Design the upright of a slewing load arm, which also stores its air. Heights are from its foot, bearings round its axis.

- Welded to a floor plate at 0 and a flange at 1,670 mm.
- Four gussets, 375 mm high, are welded round its foot at 1°, 91°, 181° and 271°.
- Moment: 6.5 kNm over the whole height; the top may tilt 0.25°.
- Two welded discs enclose the store, 1,152 mm apart inside, from 388 to 1,540. It needs 35 litres at up to 10 bar.
- Welded port bosses, 21.7 mm across: 130° at 655, 30° at 648, 78° at 1,360, 46° at 392.
- Sight bosses, 49.7 mm across: 116° at 480 and 1,360.
- A 20 mm hose with a grommet for a 25 mm hole enters at −57°, 1,628.
- A spigot 136 mm across hangs into the top. Fitters reach a coupling under it by hand at 123°, 1,612; a thin cover with two M4 screws closes the opening.
- 40 a year.

Stiffness and air volume decide the pipe. A 219 × 4 mm pipe has 15.6 million mm⁴, so the top tilts 6.5 kNm × 1.67 m / EI = 0.19°, before the holes are counted. It stores 211² × π/4 × 1,152 = 40 litres. The 168 mm size would tilt 0.43° and hold 23 litres.

At 10 bar the hoop stress is 1.0 × 211 / 8 = 26 MPa, so the 4 mm wall is ample for pressure. S235 pipe is sawn to 1,670 mm and its holes are cut in a jig.

The boss holes are 22 and 50 mm, which leaves 0.3 mm play for welding. The hand opening is 80 mm, the largest cut and so the weakest section. Bending stress peaks at its left and right flanks. The two M4 holes therefore sit 42 mm above and below its centre and 15° to the side, out of those flanks.

The model, in CadQuery:

```python
"""Pillar. z = 0 is the underside of the floor plate, 20 below the pillar's foot."""

import cadquery as cq

BASE_T = 20
PIPE_D, PIPE_WALL, PIPE_TOP = 219, 4, 1690
PIPE_R = PIPE_D / 2
GUSSET_H = 375
CLOSURES, CLOSURE_T = (BASE_T + GUSSET_H + 3, 1560), 10  # the pipe between them is the air reservoir; the lower one, welded from below, backs the wall at the gussets' tips
FLANGE_TURN = -12
HOSE_Z, HOSE_TURN, HOSE_HOLE = 1648, FLANGE_TURN - 45, 25
TANK_PORTS = {"inlet": (130, 675), "outlet": (30, 668), "relief": (78, 1380), "drain": (46, CLOSURES[0] + CLOSURE_T + 4)}  # bearing, height; the drain cock's bore is level with the top of the lower closure
PORT_HOLE = 22
SIGHT_PORTS = [(116, z) for z in (500, 1380)]
SIGHT_HOLE = 50
HAND_HOLE, HAND_TURN, HAND_Z = 80, HOSE_TURN + 180, 1632  # the way to the rotary union
HAND_SCREWS = [(-15 * k, 42 * k) for k in (1, -1)]  # degrees round, height: above and below the hand hole, whose flanks carry the pillar's bending


def pipe_port(bearing, z, d):
    """A cutter from the pipe's axis out through one wall."""
    return (
        cq.Workplane("YZ", origin=(0, 0, z))
        .circle(d / 2)
        .extrude(PIPE_R + PIPE_WALL)
        .rotate((0, 0, 0), (0, 0, 1), bearing)
    )


result = (
    cq.Workplane("XY", origin=(0, 0, BASE_T))
    .circle(PIPE_R)
    .circle(PIPE_R - PIPE_WALL)
    .extrude(PIPE_TOP - BASE_T)
)
result = result.cut(pipe_port(HOSE_TURN, HOSE_Z, HOSE_HOLE))
for bearing, z in TANK_PORTS.values():
    result = result.cut(pipe_port(bearing, z, PORT_HOLE))
for bearing, z in SIGHT_PORTS:
    result = result.cut(pipe_port(bearing, z, SIGHT_HOLE))
result = result.cut(pipe_port(HAND_TURN, HAND_Z, HAND_HOLE))
for a, z in HAND_SCREWS:
    result = result.cut(pipe_port(HAND_TURN + a, HAND_Z + z, 4))
```
